People may step on the nose of a driverless truck, and this top plate must sense them by sinking 3 mm onto fixed ledges, 120 a year. From the cabinet's front wall, the opening is 600 mm wide and ends in a shallow V, 15 degrees each side, with its unrounded point 408 mm out; cross ledges support the plate up to 40 mm out and again from 280 to 320, and an upright apron 95 mm deep is welded under its front edge. Six shoulder screws, 8 mm thick, guide it at 60, 160 and 260 mm out, 282 each side of the middle; a foot brings 1,000 N, and shoes may be wet.

Once it has sunk, the plate spans 240 mm between the cross ledges. A 1,000 N foot in the middle bends it with at most 60 N m. Spread over a strip as wide as the span, 3 mm sheet sees about 167 MPa, below S235's yield, so it needs no ribs there. In front of the ledges the apron stiffens it.

The grip comes from raised lugs 1.2 mm high, 18 x 4 on top, on a 32 mm grid and turned alternately 45 degrees each way, so a shoe finds an edge in every direction. A turret press punches the outline and embosses the lugs with standard tools, and no dedicated die is needed for this volume.

The plate is 597 mm wide, with 1.5 mm of gap at the sides and at the wall, so it can sink without rubbing. The V's point is rounded to 150 mm. Six 9 mm holes slide on the 8 mm shoulders with enough play not to jam when someone steps on a corner.

CAD program (CadQuery, mm):

```python
"""Tread plate. The cabinet's front wall is at x = 600, the middle at y = 0 and the plate's underside at z = 0."""

import math
import cadquery as cq

def tan(degrees):
    return math.tan(math.radians(degrees))


SIDES = (-1, 1)  # near, far
CLEAR = {3: 3.4, 4: 4.5, 5: 5.5, 6: 6.6, 8: 9, 10: 11}  # clearance holes, ISO 273
EDGE_BREAK = 0.3  # on edges that a hand meets; sheets too large for the tumbler are brushed by hand before the coat
SKIN = 3
SEAM = 1.5
FRONT = 600
NOSE = 1008
SWEEP = 15
APEX_R = 150
TREAD_HALF, TREAD_SCREW_Y, TREAD_SCREW_X, TREAD_SCREW_PITCH = 300, 282, 760, 100
LUG_PITCH, LUG_TOP, LUG_H = 32, (18, 4), 1.2  # chequer pattern
TREAD_GUIDE = 8


def nose_x(y):
    """The platform's V at a distance y from the middle."""
    return NOSE - abs(y) * tan(SWEEP)


def tread_lugs():
    """The chequer pattern: x, y and angle of each raised lug."""
    spots = [(FRONT + 28 + i * LUG_PITCH, j * LUG_PITCH, 45 if (i + j) % 2 else -45) for i in range(12) for j in range(-8, 9)]
    return [(x, y, a) for x, y, a in spots if x < nose_x(y) - 24]


half = TREAD_HALF - SEAM
lug = (
    cq.Workplane("XY")
    .rect(LUG_TOP[0] + 2 * LUG_H, LUG_TOP[1] + 2 * LUG_H)
    .extrude(LUG_H, taper=45)
    .val()
)
lugs = cq.Workplane(
    obj=cq.Compound.makeCompound([lug.moved(cq.Location((x, y, 0), (0, 0, 1), a)) for x, y, a in tread_lugs()])
)
tread = (
    cq.Workplane("XY")
    .polyline([(FRONT + SEAM, -half), (nose_x(half), -half), (NOSE, 0), (nose_x(half), half), (FRONT + SEAM, half)])
    .close()
    .extrude(SKIN)
    .edges("|Z").edges(">X").fillet(APEX_R)
    .faces("|Z").edges().chamfer(EDGE_BREAK)
)
screws = (
    cq.Workplane("XY")
    .pushPoints([(TREAD_SCREW_X + k * TREAD_SCREW_PITCH, s * TREAD_SCREW_Y) for k in (-1, 0, 1) for s in SIDES])
    .circle(CLEAR[TREAD_GUIDE] / 2)
    .extrude(SKIN)
)
tread = tread.cut(screws)
tread = tread.union(lugs.translate((0, 0, SKIN))).cut(lugs)  # embossed from below

result = tread
```
